A small camera sits in a printed cup, with its back against a circuit board. Between the camera's front face and the cup's floor there is a gap of 1 mm, which can vary by a few tenths because the cup is a printed part. Fill it so that the camera always stays pressed to the board and can't buzz when the drone's rotors turn at about 175 Hz.

The camera is 8.5 mm square and the cup 9.1 mm square. The lens, 6 mm across, passes through the middle of the gap and on through the floor, and nothing may touch or cover it. The camera weighs 1 g, and its housing should not be loaded hard. One per drone, 25 drones a year.

A rigid spacer can't follow a gap that varies by tenths, so this is a spring: a washer of soft foam. At 1.5 mm thick it is squeezed by a third in the nominal gap. If the gap opens to 1.3 mm, it is still squeezed by 0.2 mm and the camera stays on the board. Foam keeps the force on the housing low and damps the buzz.

The outline is the cup's own 9.1 mm square with 1 mm corners, so that the cup centres the washer. The hole is 7.2 mm, 0.6 mm clear of a centred lens all round. That leaves 0.95 mm of foam at the middle of each side and more in the corners. It is cut from plain sheet and needs no adhesive, since the cup traps it.

Both sizes keep the foam off the lens. A washer of the camera's own 8.5 mm, with a 6.2 mm hole, could touch it: it would have 0.3 mm of play on each side in the cup, and only 0.1 mm round the lens. The camera itself can sit 0.3 mm off centre both ways, 0.42 mm on the diagonal, and the hole gives the lens 0.6 mm.

The part in FreeCAD (millimetres):

```python
"""Camera cushion. Foam washer, squeezed by a third, that presses the tracking camera to the board"""

import FreeCAD as App
import Part
from FreeCAD import Vector

CUP_W = 9.1  # the washer fills the cup, which centres it
LENS_D = 6
CUSHION_T = 1.5

cushion = Part.makeBox(CUP_W, CUP_W, CUSHION_T, Vector(-CUP_W / 2, -CUP_W / 2, 0))
corners = [
    e
    for e in cushion.Edges
    if abs(e.Vertexes[0].X - e.Vertexes[1].X) < 1e-6 and abs(e.Vertexes[0].Y - e.Vertexes[1].Y) < 1e-6
]
cushion = cushion.makeFillet(1, corners)
cushion = cushion.cut(Part.makeCylinder(LENS_D / 2 + 0.6, CUSHION_T))  # the camera can sit 0.42 off centre

result = cushion
Part.show(result)
```
